Air valves and a vacuum switch on a robot's forearm need guarding from knocks and from oil dripping on them, while an operator reads and sets the switch. They stand on a flat tray 336 mm long and 132 wide, with M4 threads at -90 and 120 along it and ±59 across; the gear reaches 46 mm to the far side, 48 to the near side and 71 high, and ends at 105 along. The forearm can swing until it points straight down, with that end of the tray uppermost. The switch is 30 wide, centred at -45 with its face at the near side's 48, from 41 to 71 high, and its keys stand 0.75 proud; a bundle of leads leaves on that side at -130, 19 up, through a grommet for a 20 mm hole, and the yearly need is 200.

I fold one strip of 1.5 mm DC01 into a hat section. Five bends give roof, walls, feet and a flap at one end, with no welding and no press tool. The end by the leads stays open, which is acceptable because it faces down when the forearm does, and the task is to stop knocks and drips, not to seal. The end beyond the valves then faces up, and without a flap oil would drip in through an opening 97 mm wide and 83.5 high. So the roof runs on at 124 along into a flap 94 wide, which reaches to 2 mm above the tray and is folded before the walls are. It is folded by 75 degrees, not 90: an upright flap would lie level between the walls when the forearm points down, and its oil would run in at the edges, while this one sheds it over the roof. While that end of the tray is raised by less than 75 degrees, the flap drains to its foot instead, and its oil runs in under it along the tray. Some oil can still creep in along the tray and the walls, through the gaps of 2 mm under the flap and 1.5 beside it, but as a film and not as drips on the valves.

Inside it is 97 mm wide and 83.5 high, so the wall passes 0.5 mm in front of the switch's face and the roof clears the gear by 12.5. The feet run out to 66, the tray's edge, and have four 4.5 mm holes.

The switch's window is a slot 40 wide and 76 high that is open at the bottom. A closed window would catch on the keys, which reach into the wall's thickness, when the hood is lowered. The slot leaves 5 mm beside and above the switch. A 20 mm hole takes the lead grommet. The hood is 316 long, with its upper end corners cut at 45 degrees, and is powder coated.

The part in CadQuery (millimetres):

```python
"""Hood."""

import math
import cadquery as cq

CLEARANCE = {3: 3.4, 4: 4.5, 5: 5.5, 6: 6.6, 8: 9, 10: 11, 12: 13.5, 14: 15.5, 16: 17.5}
HOOD_LENGTH = 316
HOOD_HALF = 50
HOOD_HEIGHT = 85
HOOD_CORNER = 34
HOOD_SHEET = 1.5
HOOD_SLOT, HOOD_HOLE, HOOD_FOOT = (-45, 40, 76), (-130, 19, 20), 66  # middle, width, height; middle, height, diameter
HOOD_SCREWS = ((-90, 120), (-59, 59))
HOOD_FLAP = (94, 15, 2)  # width, degrees that it leans out, gap above the tray

t, half, top = HOOD_SHEET, HOOD_HALF, HOOD_HEIGHT
end, shoulder = HOOD_LENGTH / 2, HOOD_LENGTH / 2 - HOOD_CORNER
side = [(end, -1), (end, top - 2 * t - HOOD_CORNER), (shoulder, top - 2 * t), (shoulder, top + 1)]
middle, width, height = HOOD_SLOT
flap_width, lean, gap = HOOD_FLAP
slope, bend = math.tan(math.radians(lean)), math.tan(math.radians(90 - lean) / 2)


def bend_end(radius):
    """Where the flap's bend runs out into its straight part."""
    angle = math.radians(lean)
    return (shoulder + radius * math.cos(angle), top - 2 * t + radius * math.sin(angle))


def flap_tip(z, radius):
    return (shoulder + radius * bend + (z - gap) * slope, gap)


hood = (
    cq.Workplane("YZ", origin=(-end, 0, 0))
    .moveTo(0, top)
    .lineTo(half - 2 * t, top)
    .tangentArcPoint((half, top - 2 * t), relative=False)
    .lineTo(half, 2 * t)
    .tangentArcPoint((half + t, t), relative=False)
    .lineTo(HOOD_FOOT, t)
    .lineTo(HOOD_FOOT, 0)
    .lineTo(half + t, 0)
    .tangentArcPoint((half - t, 2 * t), relative=False)
    .lineTo(half - t, top - 2 * t)
    .tangentArcPoint((half - 2 * t, top - t), relative=False)
    .lineTo(0, top - t)
    .close()
    .extrude(HOOD_LENGTH)
    .mirror("XZ", union=True)
)

side_view = (
    cq.Workplane("XZ", origin=(0, HOOD_FOOT + 1, 0))
    .polyline(side + [(-x, z) for x, z in reversed(side)])
    .close()
    .extrude(2 * (HOOD_FOOT + 1))
)
hood = hood.intersect(side_view)

# it sheds oil when the forearm points down
flap = (
    cq.Workplane("XZ", origin=(0, flap_width / 2, 0))
    .moveTo(shoulder - 5, top)
    .lineTo(shoulder, top)  # its bend starts where the walls' bends end
    .tangentArcPoint(bend_end(2 * t), relative=False)
    .lineTo(*flap_tip(top, 2 * t))
    .lineTo(*flap_tip(top - t, t))
    .lineTo(*bend_end(t))
    .tangentArcPoint((shoulder, top - t), relative=False)
    .lineTo(shoulder - 5, top - t)
    .close()
    .extrude(flap_width)
)
hood = hood.union(flap)

slot = (
    cq.Workplane("XZ")
    .center(middle, 0)
    .rect(width, 2 * height)
    .extrude(HOOD_FOOT + 1)
    .edges("|Y")
    .fillet(6)
)
hole = cq.Workplane("XZ").center(*HOOD_HOLE[:2]).circle(HOOD_HOLE[2] / 2).extrude(half + 1)
screws = (
    cq.Workplane("XY")
    .pushPoints([(x, y) for x in HOOD_SCREWS[0] for y in HOOD_SCREWS[1]])
    .circle(CLEARANCE[4] / 2)
    .extrude(t)
)

result = hood.cut(slot).cut(hole).cut(screws)
```
